Thirty glass tubes, 38 mm across, stand on this floor in a lift-out rack; full, they weigh about 7 kg together.

- Rack: 293 long and 225.5 wide outside. Its two end plates are 1 mm thick, with edges folded 12 inward along both sides.
- Each end plate has two columns of 2.5 mm holes, 98.5 each side of the middle, every 6 mm from 8 to 164 above the rack's foot. The floor is fixed to these, and can be moved to other holes for shorter vessels. At its lowest, its top is 16 above the foot.
- Under it, at two opposite corners, stand locating cones: 6.5 in from the rack's outer faces, 10 across up to a height of 2, then narrowing to 2 at 12.

Acid spills, and washing after each run. One per machine, 400 a year.

The floor must carry 69 N between two end plates and survive acid, so it is 304 sheet, 1 mm thick, laser-cut with all four edges folded down by 12.

The folded sides do the carrying; between them the sheet sags about 0.006 q b⁴ / D = 0.9 mm when full, which a tube doesn't notice. The end flanges lie against the end plates, with 2.5 mm rivet holes 8 below the top, so the lowest row of holes gives a top height of 16. Four rivets share the load, 17 N each.

The side flanges stop 13 short of the sheet's ends, 2 clear of the end plates' folded edges. The sheet itself is narrower at the corners for the same reason.

At the lowest setting the end flanges come down to 4 above the foot. The cones have a radius of 4.2 there, which leaves 0.3.

CAD program (CadQuery, mm):

```python
"""Large rack floor. Its top lies on z = 0, which is 16 above the rack's foot at the lowest setting."""

import cadquery as cq

RACK_T = 1
RACK_FLANGE = 12
RIVET_DROP = 8
RIVET_D = 2.4
LARGE = dict(length=293, width=225.5, rivets=98.5)


def channel(plane, half_width, half_length, t):
    """A sheet with its top on z = 0 and a flange bent down along both edges."""
    outer = 2 * t
    return (
        cq.Workplane(plane)
        .moveTo(-half_width, -RACK_FLANGE)
        .lineTo(-half_width, -outer)
        .tangentArcPoint((outer, outer))
        .lineTo(half_width - outer, 0)
        .tangentArcPoint((outer, -outer))
        .lineTo(half_width, -RACK_FLANGE)
        .lineTo(half_width - t, -RACK_FLANGE)
        .lineTo(half_width - t, -outer)
        .tangentArcPoint((-t, t))
        .lineTo(-half_width + outer, -t)
        .tangentArcPoint((-t, -t))
        .lineTo(-half_width + t, -RACK_FLANGE)
        .close()
        .extrude(half_length, both=True)
    )


rack = LARGE

t, half, end = RACK_T, rack["width"] / 2, rack["length"] / 2 - RACK_T
narrow, side = half - 2 * t, end - RACK_FLANGE - 1

deck = channel("XZ", end, narrow, t).union(channel("YZ", half, side, t))

# rivet holes through both end flanges
rivets = (
    cq.Workplane("YZ")
    .pushPoints([(s * rack["rivets"], -RIVET_DROP) for s in (-1, 1)])
    .circle((RIVET_D + 0.1) / 2)
    .extrude(rack["length"] / 2, both=True)
)

result = deck.cut(rivets)
```
